Side frame for a slit valve: it hangs under the flange and houses one of two closing cylinders. 400 a year, baked at 150 °C. Datum, mm: flange underside, stem axis; x right, y rearward, z down.

Flange: M6 at x 79 and 107, y ±30; 8 mm dowels at (66.5, -14), (125, 20).

Cylinder, x 97: 50 mm piston, 85 stroke, 20 mm rod, 30 mm gland, 52 mm cap; 0.49 MPa.

Guide, 64 wide, z 1 to 107, back at x 55: 8.1 kN rearward at z 28. M5 at y ±24, z 10 and 98. Behind it the end of a 12 mm pivot pin runs from z 93 to 28, out to x 58.

Roller pin, 12 mm, at y 4, z 158: 4.8 kN forward.

Crossbar, ending at x 112: when open, a sprung 10 mm pin at y 11, z 253 holds it until closing air comes.

Manifold, z 281, x 118: air at y -23 opens, y 1 closes. M6 from below at x 120, y -11 and 24; 14 mm port adapters from the right at z 290, y -23 and 1.

Covers, front and rear, 2 mm thick: M3 at x 113, z 4.

Connector for two end switches: y -30, z 207.

Cylinder, guide and roller pin share one block milled from 6061 plate. The guide's 8.1 kN and the pin's 4.8 kN oppose each other within it.

The piston runs directly in the block, in a 50 mm bore that is honed and hard anodised against wear. The top 17 mm widens to 52 for the cap. Opening air enters there, so the piston's seal passes the hole's edge untouched when it is fitted.

The guide sits in a recess 5 mm deep, whose sides take the load off its screws.

Below the block a 20 mm wall runs down to the manifold, 1 mm outside the crossbar, and holds the sprung pin. The closing gallery cuts into that pin's 20 mm bore on its way to the cylinder, so closing air also draws the pin back.

Two T-slots in front let the switches be set along the stroke and leave 6 mm of wall at the bore.

The model, in FreeCAD:

```python
"""Right frame. Origin on the cylinder's axis, 97 right of the stem's and 305 below the flange's underside; x right, y rearward, z up."""

import FreeCAD as App
import Part
from FreeCAD import Vector

BOX_W, BOX_D, BOX_H = 266, 76, 305
RIM, SOLE = 6, 5  # edges round the covers: the frame's beside them, the manifold's below
COVER_T = 2
CORE_D = BOX_D - 2 * COVER_T
COVER_TOP_SCREW = (113, 301)
COVER_TAP = 7
LIFT = 65
PIVOT_Z, CAM_Z = 212, 82
AXLE_D = 12
ROLLER_D = 32
GUIDE_X, GUIDE_T, GUIDE_W, GUIDE_LOW, GUIDE_TOP, GUIDE_TAP = 40, 15, 64, -14, LIFT + 27, 12
GUIDE_SCREWS = [(s * 24, z) for z in (GUIDE_LOW + 9, GUIDE_TOP - 9) for s in (-1, 1)]
RAIL_Y = 20
BACKUP_Y, BACKUP_Z, BACKUP_SUNK = RAIL_Y - ROLLER_D / 2, CAM_Z + LIFT, 22  # level with the cam rollers, so the rods only pull and push
BAR_Z = 26
BAR_H = 20
CYL_X = 97
BORE = 50
FRAME_IN, FRAME_OUT, WALL_X = -47, BOX_W / 2 - CYL_X, 16
SKIRT_Z, BLOCK_Z, FLOOR_Z, LEAD_IN = SOLE + 0.1, 136, 174, (0.5, 2)
MOUTH_D, MOUTH_Z, MOUTH_CONE = 52, BOX_H - 17, 4  # the cross hole opens here, clear of the piston's seal on its way in
GUIDE_SEAT = GUIDE_X + GUIDE_T - CYL_X
RELIEF_W, RELIEF_DEPTH, RELIEF_Z = 26, 5, PIVOT_Z - 16  # clears the pivot pin's ends and the rollers' hubs
TIES = [(x, s * 30) for x in (-18, 10) for s in (-1, 1)]
TIE_Z = 169
REBATE_DEPTH, REBATE_R = 11.5, 3  # open room for the tie screws' heads and the switch leads
DOWELS, DOWEL_D, DOWEL_L, DOWEL_SUNK, DOWEL_PLAY = [(-30.5, -14), (28, 20)], 8, 20, 12, 0.02  # m6, pressed into the flange; F7 in the frame
GLAND_D = 30
BORES = [(MOUTH_D, BOX_H, MOUTH_Z, LEAD_IN), (BORE, MOUTH_Z, FLOOR_Z, ((MOUTH_D - BORE) / 2, MOUTH_CONE)), (GLAND_D, FLOOR_Z, BLOCK_Z, LEAD_IN)]
OPEN_Y, CLOSE_Y, PORT_Z = -23, 1, 15
PORT_YS = (OPEN_Y, CLOSE_Y)
MANIFOLD_H = 24
GALLERY_D = 4
GALLERY_X = 21
CROSS_Y = -22.5
CROSS_Z = BOX_H - 13
PLUG_TAP = 7
GALLERIES = [(OPEN_Y, CROSS_Z + 3), (CLOSE_Y, FLOOR_Z + 3)]  # to above and below the piston
CROSS_L = 31
PORT_HOLE = 15
FOOT_SCREWS, FOOT_TAP = [(23, -11), (23, 24)], 15
LOCK_D = 10
LOCK_BORE = 20
LOCK_PLAY = 1
OPEN_LOCK = (CLOSE_Y + LOCK_BORE / 2, BAR_Z + BAR_H + LOCK_PLAY + LOCK_D / 2)  # y, z; on the right, where its bore meets the closing gallery
LOCK_FLOOR = 6
LOCK_LID = FRAME_OUT - WALL_X - COVER_T
LOCK_LEAD_IN = (0.6, 1)
NOSE_GROOVE = (12.6, 2)
LOCK_COVER_D = 42
LOCK_SCREWS = [(-15, 0), (15, 0)]  # z, y from the lock's axis
DSUB_Y, DSUB_Z = -30, 98
DSUB_POSTS = 25
DSUB_WINDOW = (11.4, 20, 3)
UNC4 = 2.845
DSUB_DEPTH, LEAD_SLOT = 4.5, (18, 6)  # the leads pass in front of the air gallery
SLOT_XS, SLOT_NECK, SLOT_W, SLOT_LIP, SLOT_DEPTH = (1, -8), 5, 7, 2, 5  # T-slots for the switches
CLAMP_Y = -21
CLAMP_Z = 120
CLAMP_ARM = 9.5
CLAMP_TAP = 9
PITCH = {UNC4: 0.635, 3: 0.5, 4: 0.7, 5: 0.8, 6: 1}
CORE = {UNC4: 2.25, 3: 2.5, 4: 3.3, 5: 4.2, 6: 5}
CLEAR = {6: 6.6}
# the side a hole is drilled from
TOP, UNDER = Vector(0, 0, 1), Vector(0, 0, -1)
FRONT, REAR = Vector(0, -1, 0), Vector(0, 1, 0)
RIGHT, LEFT = Vector(1, 0, 0), Vector(-1, 0, 0)


def drill(d, depth, at, side):
    return Part.makeCylinder(d / 2, depth, at, side * -1)


def core_depth(d, depth):
    return depth + 3 * PITCH[d]


def tap(d, depth, at, side):
    return [drill(d, depth, at, side), drill(CORE[d], core_depth(d, depth), at, side)]


def lead_in(d, width, depth, at, side):
    return Part.makeCone(d / 2 + width, d / 2, depth, at, side * -1)


def rounded_box(length, width, height, corner, radius, axis):
    """A box with its four edges along the axis rounded."""
    box = Part.makeBox(length, width, height, corner)
    edges = [e for e in box.Edges if abs(e.tangentAt(e.FirstParameter).dot(axis)) > 0.99]
    return box.makeFillet(radius, edges)


def pivot_relief():
    return rounded_box(RELIEF_DEPTH, RELIEF_W, BOX_H - RELIEF_Z + 10,
                       Vector(GUIDE_SEAT, -RELIEF_W / 2, RELIEF_Z), 9, RIGHT)


def tie_rebate(y):
    length = WALL_X - FRAME_IN + 3 * REBATE_R
    height = TIE_Z - BLOCK_Z + REBATE_R
    corner = Vector(WALL_X + 1.5 - length, y - REBATE_DEPTH, TIE_Z - height)
    return rounded_box(length, 2 * REBATE_DEPTH, height, corner, REBATE_R, REAR)


def lead_slot():
    r = LEAD_SLOT[1] / 2
    h = LEAD_SLOT[0] / 2 - r

    def point(y, z):
        return Vector(FRAME_OUT, DSUB_Y + y, DSUB_Z + z)

    wire = Part.Wire([
        Part.LineSegment(point(r, -h), point(r, h)).toShape(),
        Part.Arc(point(r, h), point(0, h + r), point(-r, h)).toShape(),
        Part.LineSegment(point(-r, h), point(-r, -h)).toShape(),
        Part.Arc(point(-r, -h), point(0, -h - r), point(r, -h)).toShape(),
    ])
    return Part.Face(wire).extrude(Vector(WALL_X - FRAME_OUT, 0, 0))


def cut_all(shape, tools):
    for tool in tools:
        shape = shape.cut(tool)
    return shape.removeSplitter()


def make_side_frame(lock):
    """What both side frames share: a cylinder block with a wall below it, and an end lock in that wall."""
    block = Part.makeBox(FRAME_OUT - FRAME_IN, CORE_D, BOX_H - BLOCK_Z, Vector(FRAME_IN, -CORE_D / 2, BLOCK_Z))
    wall = Part.makeBox(FRAME_OUT - WALL_X, CORE_D, BOX_H - MANIFOLD_H, Vector(WALL_X, -CORE_D / 2, MANIFOLD_H))
    rim = Part.makeBox(RIM, BOX_D, BOX_H - SKIRT_Z, Vector(FRAME_OUT - RIM, -BOX_D / 2, SKIRT_Z))
    body = block.multiFuse([wall, rim]).removeSplitter()

    tools = [
        Part.makeBox(GUIDE_T, GUIDE_W, BOX_H - BLOCK_Z, Vector(GUIDE_SEAT - GUIDE_T, -GUIDE_W / 2, BLOCK_Z)),
        pivot_relief(),
    ]
    for s in (-1, 1):
        tools.append(tie_rebate(s * CORE_D / 2))
    for d, top, low, cone in BORES:
        at = Vector(0, 0, top)
        tools.append(drill(d, top - low, at, TOP))
        tools.append(lead_in(d, *cone, at, TOP))
    for x, y in TIES:
        tools.append(drill(CLEAR[6], BOX_H - TIE_Z, Vector(x, y, BOX_H), TOP))
    for x, y in DOWELS:
        tools.append(drill(DOWEL_D + DOWEL_PLAY, DOWEL_L - DOWEL_SUNK + 1, Vector(x, y, BOX_H), TOP))
    tools.append(drill(AXLE_D, BACKUP_SUNK, Vector(GUIDE_SEAT, BACKUP_Y, BACKUP_Z), LEFT))

    lock_y, lock_z = lock
    root, width = NOSE_GROOVE
    lid = Vector(WALL_X + LOCK_LID, lock_y, lock_z)
    tools += [
        drill(LOCK_COVER_D, COVER_T, Vector(FRAME_OUT, lock_y, lock_z), RIGHT),
        drill(LOCK_D, LOCK_LID, lid, RIGHT),
        drill(root, width, Vector(WALL_X + LOCK_FLOOR / 2 + width / 2, lock_y, lock_z), RIGHT),
        drill(LOCK_BORE, LOCK_LID - LOCK_FLOOR, lid, RIGHT),
        lead_in(LOCK_BORE, *LOCK_LEAD_IN, lid, RIGHT),
    ]
    for z, y in LOCK_SCREWS:
        tools += tap(3, COVER_TAP, lid + Vector(0, y, z), RIGHT)

    for y, z in GUIDE_SCREWS:
        tools += tap(5, GUIDE_TAP, Vector(GUIDE_SEAT, y, PIVOT_Z + z), LEFT)
    for y, top in GALLERIES:
        tools.append(drill(GALLERY_D, top - MANIFOLD_H, Vector(GALLERY_X, y, MANIFOLD_H), UNDER))
    cross = Vector(FRAME_OUT, CROSS_Y, CROSS_Z)
    tools.append(drill(CORE[5], CROSS_L, cross, RIGHT))
    tools.append(drill(5, PLUG_TAP, cross, RIGHT))
    for x, y in FOOT_SCREWS:
        tools += tap(6, FOOT_TAP, Vector(x, y, MANIFOLD_H), UNDER)
    for side in (FRONT, REAR):
        at = Vector(COVER_TOP_SCREW[0] - CYL_X, 0, COVER_TOP_SCREW[1]) + side * (CORE_D / 2)
        tools += tap(3, COVER_TAP, at, side)
    return cut_all(body, tools)


window_w, window_h, window_r = DSUB_WINDOW
tools = [
    rounded_box(DSUB_DEPTH, window_w, window_h,
                Vector(FRAME_OUT - DSUB_DEPTH, DSUB_Y - window_w / 2, DSUB_Z - window_h / 2), window_r, RIGHT),
    lead_slot(),
]
for y in PORT_YS:
    tools.append(drill(PORT_HOLE, FRAME_OUT - WALL_X, Vector(FRAME_OUT, y, PORT_Z), RIGHT))
for s in (-1, 1):
    tools += tap(UNC4, COVER_TAP, Vector(FRAME_OUT, DSUB_Y, DSUB_Z + s * DSUB_POSTS / 2), RIGHT)
for x in SLOT_XS:
    tools.append(Part.makeBox(SLOT_NECK, SLOT_DEPTH, BOX_H - TIE_Z,
                              Vector(x - SLOT_NECK / 2, -CORE_D / 2, TIE_Z)))
    tools.append(Part.makeBox(SLOT_W, SLOT_DEPTH - SLOT_LIP, BOX_H - TIE_Z,
                              Vector(x - SLOT_W / 2, SLOT_LIP - CORE_D / 2, TIE_Z)))
tools += tap(4, CLAMP_TAP, Vector(WALL_X, CLAMP_Y - CLAMP_ARM, CLAMP_Z), LEFT)

result = cut_all(make_side_frame(OPEN_LOCK), tools)
Part.show(result)
```
